The last spur gear of a valve actuator turns its worm shaft, at 380 rpm and with up to 5.3 N m if the motor stalls. It goes on a 12 mm shaft end and must slide off by hand. Distances are from the face of the shaft's ball bearing, whose inner ring is 18.4 mm across: a 4 mm wide key, 10 mm long with round ends, spans 3.2 to 13.2 and stands 1.5 mm proud; a circlip sits at 15.7. The driving gear, module 1 with 25 teeth, occupies 5.7 to 15.7 at a centre distance of 44.5 mm. A fixed plate with a 26 mm hole ends at 5.2. Yearly need: 2,000, running in grease.

A distance of 44.5 mm from a 25-tooth gear gives 64 teeth of module 1. The 170 N on a tooth is small, so the 10 mm width simply matches the driver. The gear is turned from 42CrMo4 bar and hobbed, with a 12 mm bore.

A hub 5.7 mm long reaches back through the plate to the bearing. Together with the circlip it fixes the gear along the shaft, with no loose spacer, and keeps the teeth 0.5 mm off the plate. At 17 mm across it touches only the bearing's inner ring.

The keyway is 4 mm wide and 1.8 deep, cut right through. It leaves just 0.7 mm of hub above its middle and 0.45 mm at its corners, so the key mainly works in the toothed part. On the key's 6 mm of straight side the stall torque gives about 90 MPa.

The model, in CadQuery:

```python
"""Final gear. Z = 0 is the teeth's face toward the bearing, 5.7 mm from the bearing's face; +Z points away from the bearing."""

from math import acos, cos, degrees, pi, radians, sin, tan
import cadquery as cq

HALF_W = 57
RIM_H = 5
SHIM_T = 0.5
SPUR_M = 1
SPUR_W = 10
SPUR_LASH = 0.08
FINAL_Z = 64
WORM_REAR = 46.8
B6201 = (12, 32, 10)
GEARS_Y = HALF_W + RIM_H + SHIM_T


def polar(r, angle):
    return r * cos(radians(angle)), r * sin(radians(angle))


def toothed(module, teeth, backlash):
    """Outline of a 20 degree involute gear, a tooth on +X."""
    pitch, step = module * teeth / 2, 360 / teeth
    base, root, tip = pitch * cos(radians(20)), pitch - 1.25 * module, pitch + module

    def involute(r):
        return tan(acos(base / r)) - acos(base / r)

    def flank(r, side, turn=0):
        return polar(r, turn + side * degrees((pi * module / 2 - backlash) / (2 * pitch) + involute(pitch) - involute(r)))

    radii = [root + (tip - root) * share for share in (0, 0.15, 0.5, 1)]
    outline = cq.Workplane("XY").moveTo(*flank(root, -1))
    for k in range(teeth):
        turn = k * step
        outline = (
            outline
            .spline([flank(r, -1, turn) for r in radii[1:]], includeCurrent=True)
            .threePointArc(polar(tip, turn), flank(tip, 1, turn))
            .spline([flank(r, 1, turn) for r in radii[-2::-1]], includeCurrent=True)
            .threePointArc(polar(root, turn + step / 2), flank(root, -1, turn + step))
        )
    return outline.close()


WORM_KEY = (4, 4, 10, 2.5, 1.8)
FINAL_HUB = (17, GEARS_Y - WORM_REAR - B6201[2])

hub = cq.Workplane("XY").circle(FINAL_HUB[0] / 2).extrude(-FINAL_HUB[1])
keyway = cq.Workplane("XY").box(B6201[0] / 2 + WORM_KEY[4], WORM_KEY[0], 100, centered=(False, True, True))

gear = (
    toothed(SPUR_M, FINAL_Z, SPUR_LASH)
    .extrude(SPUR_W)
    .union(hub)
    .faces(">Z")
    .workplane(origin=(0, 0, 0))
    .hole(B6201[0])
    .cut(keyway)
)

result = gear
```
